- Bridges the spanner gap of a robot joint and supports a rubber band that seals it.
- Datum: the rim's face at z = 0, 150 mm across. A flange of 145.9 mm diameter stands on it up to z = 6.5 mm and is screwed to it.
- The housing turns against both. It begins at z = 13 mm and is 152 mm across.
- The band has a 147.2 mm bore and needs 1 to 1.5% of stretch.
- A screw head, 4.5 mm in diameter, stands out of the flange at 7° to a radius of 74.3 mm, centred at z = 0.5 mm.
- Rim and housing are already joined when this part is fitted. It must come off again for service.
- 178°/s; must not jam on the housing. 1,000 a year.

Both neighbours are wider than the flange between them, so a closed ring can never get there. This one is split and is sprung on from the side. Opening the gap by about 140 mm strains a 1.55 mm wall by roughly 140 × 1.55 / (3π × 73.7²) = 0.4%, which acetal takes again and again. It also slides well if it touches the housing.

The split is 5.5 mm wide and sits at the screw head, so one cut serves both.

The bore is 145.9 mm, to sit on the flange, and the outside 149 mm, which stretches the band by 1.2%. At 12.7 mm high in a 13 mm gap, the ring has 0.3 mm of end play. The inner and outer faces lean by 0.6° so that the moulding leaves its tool.

The model, in FreeCAD:

```python
"""Large sliding ring. Split, so that it springs over the flange."""

import math
import FreeCAD as App
import Part
from FreeCAD import Vector

LOCATOR = 2.5
LOCATOR_AT = 7
COUPLING_FIT = 0.1  # clearance of a flange in its rim
HEAD = {2: 3.8, 2.5: 4.5, 3: 5.5, 4: 7, 5: 8.5}


def tan(degrees):
    return math.tan(math.radians(degrees))


# outside: barrel, its end, the output's coupling plane
dia = 152
end = 87
out = 100

pilot = dia - 6
land = pilot - COUPLING_FIT


def turned(profile):
    """The solid that a profile sweeps about z."""
    points = [Vector(d / 2, 0, z) for d, z in profile]
    face = Part.Face(Part.makePolygon(points + points[:1]))
    return face.revolve(Vector(0, 0, 0), Vector(0, 0, 1), 360)


def sliding_ring_profile():
    high, lean = out - end - 0.3, 2 * (out - end) * tan(0.6)
    return [(land, 0), (pilot + 3, 0), (pilot + 3 - lean, high), (land + lean, high)]


slider = turned(sliding_ring_profile())

# the split widens upwards by a degree a side
height = out - end
low = (HEAD[LOCATOR] + 1) / 2
wide = low + height * tan(1)
x = pilot / 2 - 5
split = Part.Face(Part.makePolygon([
    Vector(x, -low, 0),
    Vector(x, low, 0),
    Vector(x, wide, height),
    Vector(x, -wide, height),
    Vector(x, -low, 0),
])).extrude(Vector(10, 0, 0))

slider = slider.cut(split).removeSplitter()
result = slider.rotated(Vector(0, 0, 0), Vector(0, 0, 1), LOCATOR_AT)
Part.show(result)
```
